A film holder is loaded through a door at its foot, one on each side. Design that door; we need 40,000 a year. x is from the foot end, heights from the holder's middle plane.

It lies between side rails 90 mm apart up to x = 13 and 84.4 mm apart beyond, and ends where the picture starts, at x = 16. Its outside must be flush with the camera's seat at 6.6. It closes on a bar whose top is at 2.8 from x = 0.3 to 4.5, then at 1.95 to x = 13. Beyond that lies the film's end, top face at 1.65, which the door should keep down. A hinge cloth 0.3 mm thick wraps the foot with a 1 mm inside radius and is glued on as far as x = 3.8, also flush. The dark slide, 0.6 mm thick and 88.6 mm wide, centred at 4.2, comes in to x = 9.8, or 9.4 when pushed hard. While it's in, the door must stay shut, and no light may get past.

I let the slide itself be the bolt. A groove from x = 8.5 takes its tip for 6.2 mm, with 0.9 mm left at the end when the slide is pushed hard. The groove is 1.0 mm high for a 0.6 mm slide, with 0.3 mm chamfers at its mouth, so a door that sits slightly high still lets the tip in. That leaves 2 mm of wood outside it.

The underside follows the bar: 2.8 mm, then 1.95 mm from x = 4.7, which puts a step in the light's way. From x = 13.2 a lip at 1.85 mm lies 0.2 mm above the film and keeps its end down.

All of this is one section, so the door is cross-cut from a cherry moulding 89.6 mm long. Only the ends need a second cut, where the nose narrows to 84.0 mm to pass between the rails. A 0.3 mm rebate sinks the cloth flush, and the corner under it is rounded to 1 mm. The rebate stays free of paint for the glue.

The part in OpenSCAD (millimetres):

```openscad
// Flap.

$fn = 96;

THICK = 13.2;
FACE_Z = THICK / 2;
WINDOW_X0 = 16;
WINDOW_W = 83.6;
PLAY = 0.2;
FILM_T = 0.2;
INNER_W = 90;  // across the notches for flaps and foot bar
NOTCH_X = 13;
ENTRY_RELIEF = 0.4;
SLIDE_Z = 4.2;
GROOVE = 0.8;
GROOVE_Z1 = SLIDE_Z + GROOVE / 2;
SPACER_T = 2.2;
SHEATH_T = 0.3;
GLUE_T = 0.05;  // under each sheath, pressed to 0.1 at most: it counts in the film's depth
BED_Z = SPACER_T / 2 + GLUE_T + SHEATH_T;
CLOTH_T = 0.3;
CLOTH_BAND = 3.8;
CLOTH_R = 1;
FLAP_W = INNER_W - 2 * PLAY;
FLAP_NOSE_W = WINDOW_W + 2 * ENTRY_RELIEF - 2 * PLAY;
HEEL_X = 4.5;
HEEL_Z = 2.8;
STEP_Z = BED_Z + 0.5;
LIP_Z = BED_Z + FILM_T + PLAY;  // the lip over the film's end
FLAP_GROOVE = 1;  // takes the slide's tip, even if the flap sits high
FLAP_GROOVE_X = 8.5;
LEAD_IN = 0.3;
EPS = 0.01;

module flap_profile() {
    polygon(concat(
        [
            [CLOTH_T, HEEL_Z],
            [HEEL_X + PLAY, HEEL_Z],
            [HEEL_X + PLAY, STEP_Z],
            [NOTCH_X + PLAY, STEP_Z],
            [NOTCH_X + PLAY, LIP_Z],
            [WINDOW_X0, LIP_Z],
            [WINDOW_X0, FACE_Z],
            [CLOTH_BAND + PLAY, FACE_Z],
            [CLOTH_BAND + PLAY, FACE_Z - CLOTH_T]
        ],
        [for (a = [90 : 360 / $fn : 180])
            [CLOTH_T + CLOTH_R * (1 + cos(a)),
             FACE_Z - CLOTH_T - CLOTH_R * (1 - sin(a))]]
    ));
}

module groove_profile() {
    polygon([
        [FLAP_GROOVE_X, GROOVE_Z1 - FLAP_GROOVE],
        [WINDOW_X0 - LEAD_IN, GROOVE_Z1 - FLAP_GROOVE],
        [WINDOW_X0, GROOVE_Z1 - FLAP_GROOVE - LEAD_IN],
        [WINDOW_X0 + EPS, GROOVE_Z1 - FLAP_GROOVE - LEAD_IN],
        [WINDOW_X0 + EPS, GROOVE_Z1 + LEAD_IN],
        [WINDOW_X0, GROOVE_Z1 + LEAD_IN],
        [WINDOW_X0 - LEAD_IN, GROOVE_Z1],
        [FLAP_GROOVE_X, GROOVE_Z1]
    ]);
}

// stepped ends
module ends() {
    for (side = [0, 1])
        mirror([0, side, 0])
            translate([NOTCH_X - PLAY, FLAP_NOSE_W / 2, 0])
                cube([
                    WINDOW_X0 - NOTCH_X + PLAY + EPS,
                    (FLAP_W - FLAP_NOSE_W) / 2 + EPS,
                    FACE_Z + EPS
                ]);
}

difference() {
    rotate([90, 0, 0])
        linear_extrude(height = FLAP_W, center = true)
            difference() {
                flap_profile();
                groove_profile();
            }
    ends();
}
```
